Between a rocker arm and its valve we need a small swivelling foot that stays flat on the valve's tip. On the arm's side is a hardened ball head of 2.5 mm radius; take its centre as datum. The valve's tip is flat, 5 mm across, and lies about 4 mm from the datum. At full lift the force is 700 N.

The arm leans 6 degrees each way against the valve, and the foot slides up to 0.7 mm off the tip's centre. A plastic sleeve round the foot keeps it from falling off. Inside, the sleeve is a sphere of 4.42 mm radius about the datum, closing to a lip 7.8 mm across, which ends 2.4 mm from the datum on the valve's side. The sleeve must never carry valve load.

It runs in oil splash at up to 130 °C. Make 200,000 a year.

The socket takes 700 N on a small area while it swivels, so the foot is 16MnCr5: cold formed, case hardened, polished, and ground on its face.

The socket's radius is 2.56 mm, just over the head's 2.5 mm. The head then bears on the floor, not on the rim, at about 540 MPa. The socket stops 0.2 mm short of half a sphere, so the forming punch can withdraw.

Round the socket runs a spherical flange of 4.3 mm radius on the same centre. It turns inside the sleeve with 0.12 mm of room, and at 8.6 mm across it can't pass the 7.8 mm lip.

Below it the shank is 6.8 mm, which lets the foot lean about 10 degrees before it meets the lip; 6 are needed. The face keeps a 6.4 mm flat inside its rounded edge, enough to cover the 5 mm tip as it slides.

The part in FreeCAD (millimetres):

```python
"""Foot. Origin: the centre of its socket and of the spherical flange that the sleeve's lip holds."""

import math

import FreeCAD as App
import Part
from FreeCAD import Vector

SMALL_BREAK = 0.2
HEAD_Z = -4.3
FOOT_D, FOOT_Z = 6.8, -8.4
FOOT_R, FOOT_RIM, FOOT_SOCKET_R = 4.3, 0.2, 2.56

bottom_z = FOOT_Z - HEAD_Z
flange_z = -math.sqrt(FOOT_R**2 - (FOOT_D / 2) ** 2)  # where the flange meets the cylinder
middle_z = (flange_z - FOOT_RIM) / 2

bottom_centre = Vector(0, 0, bottom_z)
bottom_edge = Vector(FOOT_D / 2, 0, bottom_z)
flange_start = Vector(FOOT_D / 2, 0, flange_z)
flange_middle = Vector(math.sqrt(FOOT_R**2 - middle_z**2), 0, middle_z)
flange_end = Vector(math.sqrt(FOOT_R**2 - FOOT_RIM**2), 0, -FOOT_RIM)
top_centre = Vector(0, 0, -FOOT_RIM)

profile = Part.Wire([
    Part.LineSegment(bottom_centre, bottom_edge).toShape(),
    Part.LineSegment(bottom_edge, flange_start).toShape(),
    Part.Arc(flange_start, flange_middle, flange_end).toShape(),
    Part.LineSegment(flange_end, top_centre).toShape(),
    Part.LineSegment(top_centre, bottom_centre).toShape(),
])
foot = Part.Face(profile).revolve(Vector(0, 0, 0), Vector(0, 0, 1), 360)
foot = foot.cut(Part.makeSphere(FOOT_SOCKET_R))  # a little wider than the head, which bears on its unbroken floor

flat_faces = [face for face in foot.Faces if isinstance(face.Surface, Part.Plane)]
foot = foot.makeFillet(SMALL_BREAK, [edge for face in flat_faces for edge in face.Edges])

result = foot
Part.show(result)
```
